- Leads two LED wires out through the front of a lamp's driver box and keeps rain from following them.
- Opening: 16 mm wide and 6 mm high, in a flat plastic wall 2.5 mm thick. Its centre is the datum.
- Wires: two, 1.9 mm outside, at 36 V. They are threaded through before their ends are soldered.
- Space on the wall's outside: 15 mm to each side, 7 mm up and 12 mm down.
- Sealant may be applied from the front once the wires are in place.
- Vibration from a farm vehicle, but no pull on the wires.
- 240 a year.

Two things have to be sealed: the opening and each wire. A plug of 15.5 × 5.5 mm fills the opening with 0.25 mm of play a side and is as deep as the wall. A face of 22 × 13 mm, 1.5 mm thick, laps over the wall by about 2.5 mm or more all round and gives the adhesive its area.

Each wire has its own 2.8 mm hole, 8 mm apart. That leaves 0.45 mm round the wire, enough to thread it easily and for sealant to flow in. A shallow recess, 0.6 mm deep, joins both holes at the front and holds a pool of sealant over them.

PA12 insulates, and its edges don't cut the wires as a bare metal hole might. So small a part fits between larger ones in a powder printing batch, which costs no tool.

The part in build123d (millimetres):

```python
"""Wire bush."""

from build123d import *

BOX_WALL = 2.5
HANG = (Align.CENTER, Align.CENTER, Align.MAX)

with BuildPart() as part:
    with BuildSketch() as face:
        with Locations((0, -1)):
            Rectangle(22, 13)
        fillet(face.vertices().group_by(Axis.Y)[0], 6.5)
        fillet(face.vertices().group_by(Axis.Y)[-1], 1)
    extrude(amount=1.5)
    Box(15.5, 5.5, BOX_WALL, align=HANG)
    with BuildSketch(Plane.XY.offset(1.5)):
        RectangleRounded(13.5, 5.5, 2.5)
    extrude(amount=-0.6, mode=Mode.SUBTRACT)
    with Locations((-4, 0), (4, 0)):
        Cylinder(1.4, 2 * BOX_WALL, mode=Mode.SUBTRACT)

result = part.part
```
